We need 40,000 posts a year for a height-adjustable welding table, two per table. Each slides upright in a leg head and carries one end of the tilting top.

All distances are down from the top's pivot, an M8 bolt running sideways. A clamping stud, M8, enters from the outer side at 56 and needs a thread at the inner side. A cross-brace is held on the front by M6 screws at 46 and 66. The head has a 24.8 mm square bore, 150 mm long, which starts at 81 in the lowest setting. A 6.35 mm pin crosses it sideways and must hold the post with the pivot 116, 166, 216 or 266 mm above the pin. A screw in the head presses on the front face with 1.9 kN. Above the pivot, a rail swings round at 30 mm radius.

The post takes 870 N down, or 64 Nm fore and aft. It is moved by hand, in damp and grinding dust.

A 23.8 mm square stock tube slides in the 24.8 mm bore with 1 mm of play, and its flat sides suit the pivot, the brace and the clamp screw. I saw it 420 mm long from S235 with a 1.9 mm wall.

It ends 17 mm above the pivot, where its corners stay inside the rail's 30 mm swing. It runs 403 mm down. At the highest setting the bore ends at 381 mm, so the post always fills it.

Four 7 mm pin holes at 50 mm pitch go through the sides, which leaves the front plain for the clamp screw. Bearing on the pin is 870/(2 × 1.9 × 6.35) = 36 MPa. The brace screws weaken the front and back walls most. About 810 mm³ is left there, and 64 Nm gives 80 MPa.

The wall is too thin for an M8 thread, so a 10.5 mm hole in the inner side locates a weld nut. Holes are drilled in a jig, and zinc goes on after welding.

CAD program (FreeCAD, mm):

```python
"""Post. Heights are those above the floor at the lowest setting, with the pivot at 703; the outer side is +x, and front and back are alike."""

import FreeCAD as App
import Part
from FreeCAD import Vector

INCH = 25.4
M6_HOLE = 6.6
PIVOT_HOLE = 8.2
POST, POST_WALL, POST_FOOT_Z, POST_TOP_Z = INCH * 15 / 16, 1.9, 300, 720
PIN_Z, PIN_HOLE, HEIGHT_STEP, HEIGHTS = 587, 7, 50, 4
PIVOT_Z = 703
ARC_R = 56
STUD_Z = PIVOT_Z - ARC_R
UPPER_PITCH = 20
WELD_NUT_PILOT = 10.5
PIN_D = INCH / 4
PIN_SAG = (PIN_HOLE - PIN_D) / 2  # the post rests on the pin, and the pin on the head


def centred(pitch):
    return (-pitch / 2, pitch / 2)


HEIGHT_HOLES = [PIN_Z - PIN_SAG - i * HEIGHT_STEP for i in range(HEIGHTS)]


def rounded_bar(w, h, r, z0, z1):
    bar = Part.makeBox(w, h, z1 - z0, Vector(-w / 2, -h / 2, z0))
    return bar.makeFillet(r, [e for e in bar.Edges if e.BoundBox.ZLength > (z1 - z0) / 2])


def box_section(w, h, wall, z0, z1):
    outer = rounded_bar(w, h, 1.5 * wall, z0, z1)
    inner = rounded_bar(w - 2 * wall, h - 2 * wall, 0.5 * wall, z0 - 1, z1 + 1)
    return outer.cut(inner)


post = box_section(POST, POST, POST_WALL, POST_FOOT_Z, POST_TOP_Z)

holes = []
for d, heights in ((PIN_HOLE, HEIGHT_HOLES), (PIVOT_HOLE, [STUD_Z, PIVOT_Z])):
    for z in heights:
        holes.append(Part.makeCylinder(d / 2, 2 * POST, Vector(-POST, 0, z), Vector(1, 0, 0)))
# the weld nut's pilot opens the -x wall only
holes.append(Part.makeCylinder(WELD_NUT_PILOT / 2, POST, Vector(-POST, 0, STUD_Z), Vector(1, 0, 0)))
for d in centred(UPPER_PITCH):
    holes.append(Part.makeCylinder(M6_HOLE / 2, 2 * POST, Vector(0, -POST, STUD_Z + d), Vector(0, 1, 0)))

for hole in holes:
    post = post.cut(hole)

result = post.removeSplitter()
Part.show(result)
```
